- 200 a year, for the tail of an outdoor sweeping robot.
- It carries the charging contacts and the battery isolator behind a 3 mm plastic cover, so that the plastic takes none of their load.
- Datum: the steel rear deck's top, the cover's inner face, and the upright line through both devices.
- Frame: the deck ends 57 mm ahead of the cover. A cross tube on it has its rear face 87 mm ahead.
- Contacts: centre 57 mm up; four M5 screws at 150 x 44 mm; a 22 mm neck with its lead passes forward.
- Isolator: centre 141 mm up; four M5 screws at 56 x 56 mm; body 48 mm across.
- All screws come from outside and reach 5 mm past the cover's inner face.
- A sensor's nut, 30 mm across, sits 125 mm outboard, 77 mm up.
- Load: the dock pushes forward with 300 N.

One bent plate does it: a foot on the deck and an upright flat against the cover. The foot laps the deck by 30 mm, where it is welded, and butts against the cross tube.

The screws set the thickness. They reach 5 mm past the cover, so 5 mm S235 is tapped M5 right through, which gives six turns of thread and needs no nuts behind. Strength follows easily: 300 N x 54.5 mm = 16 N m on a foot 170 mm wide is 23 MPa.

The 170 mm width holds the contacts' 150 mm screw pitch and stays 25 mm clear of the sensor's nut. Above the contacts the plate narrows to 80 mm round the isolator. A 25 mm hole takes the contacts' neck, a 50 mm hole the isolator's body.

It is laser-cut, bent once, tapped, and coated with the frame.

CAD program (OpenSCAD, mm):

```openscad
/*
Tail bracket. Leads the dock's push and the isolator's torque into the rear cross tube.

It is drawn in the robot's place: x runs to the robot's left, y to its rear, z up from the floor.
The brief's datum lies at x = 270, y = 747, z = 443.
*/

$fn = 96;
eps = 0.01;

SKIN = 3;  // wall of the vacuum-formed panels
TAIL_Y = 750;
PLATE_T = 3;
TAB_T = 5;
REAR_DECK_Z = 440;
REAR_TOP = REAR_DECK_Z + PLATE_T;
TUBE = 40;
HOOP_Y = [-345, 110, 640];
GROMMET_HOLE = 25;
ISOLATOR_AT = [270, 584];
CHARGER_AT = [270, 500];
TAIL_BRACKET_W = 170;
CHARGER_PITCH = [150, 44];
ISOLATOR_PITCH = 56;
ISOLATOR_D = 48;
SIDES = [-1, 1];  // right, left

// The plane at x, with y and z as its axes.
module across(x) {
    translate([x, 0, 0]) rotate([90, 0, 90]) children();
}

// The plane at y, with x and z as its axes; it looks forward.
module athwart(y) {
    translate([0, y, 0]) rotate([90, 0, 0]) children();
}

module oblong(w, h, r) {
    offset(r = r) square([w - 2 * r, h - 2 * r], center = true);
}

function grid(w, h, at) =
    [for (c = [[-1, -1], [1, -1], [1, 1], [-1, 1]]) at + [c[0] * w / 2, c[1] * h / 2]];

// The area above and before a bend, with its lower rear corner rounded.
module bend(front, rear, bottom, top, r) {
    hull() {
        polygon([[front, bottom], [rear, top], [front, top]]);
        translate([rear - r, bottom + r]) circle(r);
    }
}

// The section of a bent sheet: bends have an inside radius of 1.25 t.
module folded(front, rear, bottom, top, t) {
    difference() {
        bend(front, rear, bottom, top, 2.25 * t);
        bend(front - eps, rear - t, bottom + t, top + eps, 1.25 * t);
    }
}

// Holes square to the plane, depth to each side of it.
module drill(spots, d, depth) {
    for (spot = spots)
        translate(spot) cylinder(d = d, h = 2 * depth, center = true);
}

TAIL_SCREWS = concat(
    grid(CHARGER_PITCH[0], CHARGER_PITCH[1], CHARGER_AT),
    grid(ISOLATOR_PITCH, ISOLATOR_PITCH, ISOLATOR_AT)
);

x = CHARGER_AT[0];
face = TAIL_Y - SKIN;
top = ISOLATOR_AT[1] + ISOLATOR_PITCH / 2 + 10;

difference() {
    across(x)
        linear_extrude(TAIL_BRACKET_W, center = true)
            folded(HOOP_Y[2] + TUBE / 2, face, REAR_TOP, top, TAB_T);

    athwart(TAIL_Y) {
        for (side = SIDES)
            translate([x + side * TAIL_BRACKET_W / 2, top])
                linear_extrude(20, center = true) oblong(90, 160, 10);
        drill([CHARGER_AT], GROMMET_HOLE, 10);
        drill([ISOLATOR_AT], ISOLATOR_D + 2, 10);
        drill(TAIL_SCREWS, 5, 10);
    }
}
```
